A pool cleaner moves because this part chops its water flow: it must pinch nearly shut and reopen by itself, about six times a second, from 4 m³/h up to 6. Heights run from its inlet end, along the flow. It lives in a split chamber, 45 mm across, that is held at the hose's suction of 0.2 to 0.4 bar.

At the inlet a retaining ring, 32.4 mm inside, lies from 3 to 5.6 mm. At 10.3 mm the chamber narrows to 31.2 mm, and its seam there has a slot 2 mm high and 3.8 mm wide that must be sealed out to a radius of 25.3 mm. At the outlet a land 36.4 mm across grips it from 117.5 to 119 mm. A 32 mm tube is pushed in from 121 mm, inside a hard ring of 36.8 mm bore, 4.6 mm long, at 124 mm.

Pebbles of 10 mm pass through. Chlorinated water, 16 million beats a season, 30,000 a year.

Only a soft rubber will flex this often at so little pressure. I choose 45 Shore A silicone; a harder grade needs more flow to start.

Both ends are round, and between them the bore flattens to 35.6 × 12 mm. At 4 m³/h the water there runs at 3.3 m/s, which lowers the pressure by 5.5 kPa and draws the flat sides together. The wall is 2.2 mm at the middle of the flat sides and at the folds, and thins to 2 mm between them. Where the lips meet, the tube is about 44 mm wide when pressed flat, and just clears the 45 mm chamber. Five ribs on each flat side keep the outlet end from folding in.

The outlet collar is 1.1 mm smaller than the 32 mm tube, so it grips. Raised rims on it locate the chamber's land and the hard ring. At the inlet, two ears 2.4 mm thick are squeezed 0.4 mm in the seam.

Liquid silicone enters at the thick outlet collar. The mould opens in four parts, two off the ribs and two sideways off the folds, so its seams lie on the flat sides just outside the ribs, away from the folds. With only two halves and a seam along each flat side, the ribs would lock it. Life needs testing.

CAD program (build123d, mm):

```python
"""Diaphragm. Its axis is X, along the flow, and its inlet end lies at x = 41: a height in the brief is x (u in the code) less 41."""

import math
from bisect import bisect
from itertools import accumulate
from build123d import *

SEAT_R = 27.8
TUBE_D = 32
TUBE_U = 162
RETAINER_U = 44
RETAINER_T = 2.6
ORING_U = 51.3
GLAND_DEPTH = 2.5
EAR_W = 2.8
EAR_T = 2.4
INLET_R, COLLAR_OUT_R = 13, 18.5
SKIN, TUBE_GRIP = 2.2, 0.55  # the wall of the diaphragm, and how far the tube stretches its collar
THROAT = [(56, 13.2, 13.2), (64, 13.8, 12.4), (82, 16.3, 9), (102, 17.6, 6.2), (120, 17.8, 6), (138, 16.6, 9.7), (153, 14.3, 13.6), (158, 13.9, 13.9)]
DIAPHRAGM_RIBS, DIAPHRAGM_RIB_PITCH = 5, 4.6
CLAMP_U = 165.2
CLAMP_L = 4.6


def curve(rows):
    """The sizes at any station, on smooth curves that pass through the rows and never overshoot them."""
    steps = [b[0] - a[0] for a, b in zip(rows, rows[1:])]
    rates = [[(q - p) / h for p, q in zip(a[1:], b[1:])] for a, b, h in zip(rows, rows[1:], steps)]
    slopes = [rates[0], *([2 * p * q / (p + q) if p * q > 0 else 0 for p, q in zip(a, b)] for a, b in zip(rates, rates[1:])), rates[-1]]

    def at(u):
        k = min(max(bisect([r[0] for r in rows], u) - 1, 0), len(steps) - 1)
        t, h = (u - rows[k][0]) / steps[k], steps[k]
        return [(1 + 2 * t) * (1 - t) ** 2 * a + t * (1 - t) ** 2 * h * p + t * t * (3 - 2 * t) * b + t * t * (t - 1) * h * q
                for a, b, p, q in zip(rows[k][1:], rows[k + 1][1:], slopes[k], slopes[k + 1])]

    return at


def through(section, rows, step, start=0, end=0):
    """A smooth solid lofted through section(u), at even steps from start after the first row to end before the last."""
    first, last, sizes = rows[0][0] + start, rows[-1][0] - end, curve(rows)
    fine = [first + (last - first) * k / 400 for k in range(401)]
    run = [0, *accumulate(math.hypot(b - a, 0.4 * max(abs(q - p) for p, q in zip(sizes(a), sizes(b)))) for a, b in zip(fine, fine[1:]))]
    least, place = round(run[-1] / step), curve(list(zip(run, fine)))
    for count in range(least, least + 12):
        solid = Solid.make_loft([section(place(run[-1] * k / count)[0]) for k in range(count + 1)])
        if all(e.geom_adaptor().Degree() <= 3 for e in solid.edges().filter_by(GeomType.BSPLINE)):  # a higher degree ripples at the ends
            break
    return solid


def turned(profile, axis=Axis.X):
    """A solid of revolution from its outline: (u, radius) about Axis.X, (radius, z) about Axis.Z."""
    return Solid.revolve(Face(Wire.make_polygon([(a, 0, b) for a, b in profile])), 360, axis)


def throat(wall=0):
    def section(u):
        y, w = curve(THROAT)(u)
        return Wire([Edge.make_ellipse(y + wall + 0.01, w + wall, Plane((u, 0, 0), x_dir=(0, 1, 0), z_dir=(1, 0, 0)))])

    return through(section, THROAT, 8, start=0.2 * wall, end=0.2 * wall)


def diaphragm_bore():
    first, last, socket = THROAT[0][0] + 0.2, THROAT[-1][0] - 0.2, TUBE_D / 2 - TUBE_GRIP
    with BuildPart() as part:
        add(throat())
        add(turned([(30, 0), (30, INLET_R + 1.6), (RETAINER_U - 3, INLET_R + 1.6), (RETAINER_U + 1, INLET_R + 0.6), (first, INLET_R + 0.4), (first, 0)]))
        add(turned([(last, 0), (last, INLET_R + 1.2), (TUBE_U, INLET_R + 1.2), (TUBE_U, socket), (CLAMP_U + CLAMP_L + 2, socket), (CLAMP_U + CLAMP_L + 3, socket + 0.9), (185, socket + 0.9), (185, 0)]))
    return part.part


def diaphragm_outside():
    neck, after = INLET_R + 3, CLAMP_U + CLAMP_L + 0.05
    low, high = RETAINER_U + RETAINER_T + 0.05, ORING_U - EAR_W / 2  # the inlet flange lies between the retaining ring and the place where the chamber narrows
    with BuildPart() as part:
        add(throat(SKIN))
        add(turned([(RETAINER_U - 3, 0), (RETAINER_U - 3, neck - 0.3), (RETAINER_U - 2, neck), (low, neck), (low + 0.1, neck + 3), (high, neck + 3), (high, neck),
                    (THROAT[0][0] + 2, neck), (THROAT[0][0] + 2, 0)]))
        add(turned([(THROAT[-1][0] - 3, 0), (THROAT[-1][0] - 3, COLLAR_OUT_R - 1.5), (THROAT[-1][0] - 1, COLLAR_OUT_R), (CLAMP_U - 4.9, COLLAR_OUT_R), (CLAMP_U - 4.8, COLLAR_OUT_R + 1.5), (CLAMP_U - 0.1, COLLAR_OUT_R + 1.5),
                    (CLAMP_U - 0.05, COLLAR_OUT_R), (after, COLLAR_OUT_R), (after + 0.1, COLLAR_OUT_R + 0.9), (after + 1.5, COLLAR_OUT_R + 0.9), (after + 3, COLLAR_OUT_R - 0.4), (after + 3, 0)]))
        with Locations((ORING_U, 0, 0)):
            Box(EAR_W, 2 * (SEAT_R - GLAND_DEPTH), EAR_T)
        for k in range(DIAPHRAGM_RIBS):  # they keep the outlet end from folding in
            y = (k - (DIAPHRAGM_RIBS - 1) / 2) * DIAPHRAGM_RIB_PITCH
            high = math.sqrt((COLLAR_OUT_R - 2) ** 2 - y * y)
            with BuildSketch(Plane.XZ.offset(y)):
                Polygon((122, 4), (122, -4), (130, 1 - high), (THROAT[-1][0] - 2, -high), (THROAT[-1][0] - 2, high), (130, high - 1), align=None)
            extrude(amount=0.9, both=True)
    return part.part


with BuildPart() as part:
    add(diaphragm_outside())
    add(diaphragm_bore(), mode=Mode.SUBTRACT)

result = part.part
```
